A nut 90 mm across holds the head plate on each of a press's four columns, and this part keeps it from working loose over 1.9 million strokes a year. It goes on the same M60 x 3 thread, of which 16.5 mm stand above that nut, and must cover twelve 8.5 mm wells in the nut's top, on a 75 mm circle, against chlorine dust. It carries none of the press force, only its own tightening by hand at about 100 N m; 240 are needed a year.

With 16.5 mm of thread to use, I make the locknut 16 mm high. Its 1.5 mm bevels leave 13 mm of thread, a good four turns. Tightening gives about 100 / (0.2 x 0.06) = 8.3 kN, which those turns hold easily.

The wells reach out to 83.5 mm. At 90 mm outside, the locknut's lower face is still 87 mm across inside its bevel, so it closes them all and matches the nut below.

Two 6 mm holes in the rim, 8 mm deep, take a pin spanner. At 100 N m one pin presses with 2.4 kN on 48 mm², or 51 MPa. Holes of 12 mm would leave only 0.5 mm to each bevel.

It is turned from C45 and chromed against the dust, with the thread masked so that it keeps its fit.

CAD program (OpenSCAD, mm):

```openscad
// Top locknut.

$fn = 96;

LEAD_IN = 1.5;
END_THREAD = [60, 3];
NUT_D = 90;
LOCKNUT_H = 16;
LOCKNUT_HOLES = [LOCKNUT_H / 2, 6, 8, 2];

eps = 0.01;

// Blind hole that ends in the drill's point.
module drill(d, depth) {
    turned([[0, -eps], [d, -eps], [d, depth], [0, depth + 0.3 * d]]);
}

// Revolves [diameter, height] points about z.
module turned(profile) {
    rotate_extrude()
        polygon([for (p = profile) [p[0] / 2, p[1]]]);
}

// Ring with all four edges chamfered by c.
module ring(inner, outer, height, c) {
    turned([
        [inner + 2 * c, 0],
        [outer - 2 * c, 0],
        [outer, c],
        [outer, height - c],
        [outer - 2 * c, height],
        [inner + 2 * c, height],
        [inner, height - c],
        [inner, c]
    ]);
}

module spanner_holes(outer, z, d, depth, count = 4) {
    for (k = [0 : count - 1])
        rotate([0, 0, k * 360 / count])
            translate([outer / 2, 0, z])
                rotate([0, -90, 0])
                    drill(d, depth);
}

thread = END_THREAD;
outer = NUT_D;
height = LOCKNUT_H;
holes = LOCKNUT_HOLES;

difference() {
    ring(thread[0], outer, height, LEAD_IN, $fn = 192);
    spanner_holes(outer, holes[0], holes[1], holes[2], holes[3]);
}
```
